- Keeps a loose 2.9 g pouch cell on the floor of its tub while a toy quadcopter flips and lands.
- Datum: top of the cell, which carries a flat insulating film; the film's upper face is at 0.1 mm.
- Above it hangs a controller chip, 5 x 5 mm, with its flat face at 0.9 mm. Smaller parts crowd round the chip on the same board.
- The cell thickens with age, so whatever fills this gap has to go on yielding and must not press a hard point into the pouch.
- It is placed by hand on the film before the board comes down, and must stay where it is put.
- 200,000 a year, for a cheap product.

The gap between film and chip is 0.8 mm and will shrink as the cell ages, so a hard spacer is out. I use foam 1.2 mm thick. The chip squeezes it by a third, which keeps a light, even push on the cell and leaves travel for swelling.

Adhesive on the underside holds it to the film until the board is lowered. The top is left dry, so the board lifts off again.

A square of 4.6 mm, when centred, stays 0.2 mm inside the chip's edge all round, so it presses mainly on the chip. Placing by hand and the loose cell's play can shift it by more than that. An edge of the foam may then touch the small parts beside the chip, and is soft enough to do them no harm. The corners have a 0.5 mm radius. A steel-rule die cuts it from sheet in one stroke.

The part in CadQuery (millimetres):

```python
"""Battery tape, drawn unsqueezed. z = 0 is its underside, on the film, 0.1 mm above the top of the cell."""

import cadquery as cq

TAPE_W, TAPE_T, TAPE_CORNER_R = 4.6, 1.2, 0.5  # foam, squeezed to 0.8 under the controller chip, keeps the cell on the tub's floor

tape = (
    cq.Workplane("XY")
    .rect(TAPE_W, TAPE_W)
    .extrude(TAPE_T)
    .edges("|Z")
    .fillet(TAPE_CORNER_R)
)

result = tape
```
